This is the front wall of a wooden automaton's base, and it helps carry a model of about 135 g on a table that may not be flat. Measured from the middle of its lower edge on the floor, the underside of a 125 mm long, 2.5 mm thick deck lies at 30 mm, with a slot of 9.9 x 2.5 mm over the wall's middle. Two end walls meet its inner face at x = ±58.25; each has a tab 10 mm high, 2.5 thick and 2.5 long, centred 15 mm above the floor. Yearly need: 20,000.

The wall has to hold the deck at 30 mm and square up the two end walls. It is laser-cut from 2.5 mm plywood, 125 x 30 mm, as long as the deck.

One 10 mm tab at the top enters the 9.9 mm deck slot and ends flush with the deck. Two upright slots, 9.9 x 2.5 mm, take the end walls' tabs. In both joints the 0.1 mm of grip lies between cut edges, so sheet thickness doesn't affect it. Outside each slot 3 mm of wood remains.

An arch 85 mm wide at the floor and 10 mm high leaves a 20 mm foot at each end. A bump in the table under the middle then can't lift the model. Above the arch 20 mm of wood is left, ample for this weight. The feet's outer corners are rounded to 1 mm.

The model, in FreeCAD:

```python
"""Long wall."""

import FreeCAD as App
import Part
from FreeCAD import Vector

PLY = 2.5
SLOT_W = PLY  # passes the thickest sheet of the lot, which is sanded to +0 -0.1; no grip depends on it
TIGHT = 0.1  # every slot is this much shorter than its tab is wide, so that cut edge grips cut edge
LEAD_IN = 0.3  # on the tab's corners
TAB = 10
DECK_L = 125
WALL_H, FOOT_R = 30, 1
END_WALL_X = 58.25
ARCH_H = 10
ARCH_RUN = 8.5
LONG_ARCH = 85


def upright_edges(sheet):
    """The edges that run through the sheet's thickness."""
    return [e for e in sheet.Edges if abs(e.CenterOfMass.z - PLY / 2) < 1e-6]


def tongue(length, width):
    """A strip whose upper half stands out of the wall as the tab, with its corners broken to find the slot."""
    strip = Part.makeBox(length, width, PLY, Vector(-length / 2, -width / 2, 0))
    return strip.makeChamfer(LEAD_IN, upright_edges(strip))


def slot(wall, length, x, y):
    """Cuts the slot for a tab of that width."""
    length -= TIGHT
    return wall.cut(Part.makeBox(SLOT_W, length, PLY, Vector(x - SLOT_W / 2, y - length / 2, 0)))


def arch(wall, width):
    """Cuts the arch between a wall's feet."""
    outline = Part.makePolygon([
        Vector(-width / 2, 0, 0),
        Vector(width / 2, 0, 0),
        Vector(width / 2 - ARCH_RUN, ARCH_H, 0),
        Vector(-width / 2 + ARCH_RUN, ARCH_H, 0),
        Vector(-width / 2, 0, 0),
    ])
    return wall.cut(Part.Face(outline).extrude(Vector(0, 0, PLY)))


wall = Part.makeBox(DECK_L, WALL_H, PLY, Vector(-DECK_L / 2, 0, 0))
wall = wall.makeFillet(FOOT_R, [e for e in upright_edges(wall) if e.CenterOfMass.y < WALL_H / 2])
wall = wall.fuse(tongue(TAB, 2 * PLY).translated(Vector(0, WALL_H, 0))).removeSplitter()
wall = arch(wall, LONG_ARCH)
for x in (-END_WALL_X, END_WALL_X):
    wall = slot(wall, TAB, x, WALL_H / 2)

result = wall.removeSplitter()
Part.show(result)
```
